Each of the two front legs of a crop-spraying drone ends in a foot that must stand on soil, concrete or a truck bed without cutting in or slipping. The leg is a 30 mm tube whose square-cut end has its centre 21 mm above the ground. From there it rises along the direction 0.305 inward, 0.265 rearward and 0.914 up, and its first 200 mm are free. A foot carries about 250 N standing and twice that in a hard landing. It lives in mud, sun and pesticide. The yearly need is 10,000, and left and right legs are mirror images.

Landing shocks and grip call for rubber, and EPDM stands sun and wash water. It is moulded in one piece, with a slide for the socket.

The ground part is a round bar of 28 mm diameter, about 100 mm long over its tapered ends. It lies level from side to side once the leg leans, which needs 17.8 degrees between the bar and the plane square to the leg. Being round, it doesn't care about the fore-and-aft lean. The shape is symmetric about the plane through bar and leg, so one mould serves both sides.

The socket is 54 mm deep and 30.1 mm wide, which leaves 0.1 mm on the diameter for adhesive. Its wall is about 4 mm and thins at the lip. The tube's lowest edge still stands 15 mm above the ground, so there is rubber to squash before metal lands.

The model, in build123d:

```python
"""Foot. The origin is the middle of the ground bar, 14 mm above the ground; z runs up the leg, whose end sits at z = 8, and x points to the outside."""

import math
from build123d import *

GLUE = 0.1
RAIL_Z, RAIL_L, END_RAIL_WALL = 493, 380, 3
LEG_D = 30
FOOT_FLOOR = 8
CLAMP_T = 18
LEG_Y = RAIL_L / 2 + END_RAIL_WALL + CLAMP_T
FOOT, FRONT_APEX = Vector(255, -350, 14), Vector(95, -LEG_Y, RAIL_Z)
UP = (0, 0, 1)
PY = (0, 1, 0)


def disc(d, *at):
    with BuildSketch() as sketch:
        with Locations(*(at or [(0, 0)])):
            Circle(d / 2)
    return sketch.sketch


def outline(points, r=0, inset=0):
    """A polygon, drawn in by inset, with its corners rounded."""
    area = sum(a[0] * b[1] - a[1] * b[0] for a, b in zip(points, [*points[1:], points[0]]))
    with BuildSketch() as sketch:
        Polygon(*(points if area > 0 else points[::-1]), align=None)
        if inset:
            offset(amount=-inset, kind=Kind.INTERSECTION)
        if r:
            fillet(sketch.vertices(), r)
    return sketch.sketch


def pad(sketch, z0, z1, draft=0, on=Plane.XY, mode=Mode.ADD):
    """Extrudes a sketch from z0 to z1 above a plane; with draft it narrows toward z1."""
    solid = extrude(sketch, abs(z1 - z0), dir=UP, taper=draft, mode=Mode.PRIVATE)
    add(on.location * Pos(0, 0, z0) * (solid if z1 > z0 else solid.mirror(Plane.XY)), mode=mode)


def pocket(sketch, z0, z1, draft=0, on=Plane.XY):
    pad(sketch, z0, z1, draft, on, Mode.SUBTRACT)


def turned(profile, on=Plane.XY, mode=Mode.ADD):
    """Revolves (radius, height) points about a plane's normal."""
    add(on.location * revolve(Plane.XZ * outline(profile), Axis.Z, mode=Mode.PRIVATE), mode=mode)


LEG_UP = (FRONT_APEX - FOOT).normalized()
FOOT_L, FOOT_SOCKET = 96, 62
FOOT_BAR = Plane((0, 0, 0), PY, (math.sqrt(1 - LEG_UP.X ** 2), 0, LEG_UP.X))  # level once the leg, here along z, leans as fitted

r = FOOT.Z
with BuildPart() as foot:
    turned([(0, -FOOT_L / 2 - 2), (r - 4, -FOOT_L / 2), (r, 5 - FOOT_L / 2), (r, FOOT_L / 2 - 5), (r - 4, FOOT_L / 2), (0, FOOT_L / 2 + 2)], FOOT_BAR)
    turned([(0, -4), (11, -4), (19.5, 7), (19, FOOT_SOCKET - 3), (17, FOOT_SOCKET), (0, FOOT_SOCKET)])
    pocket(disc(LEG_D + GLUE), FOOT_FLOOR, FOOT_SOCKET)

result = foot.part
```
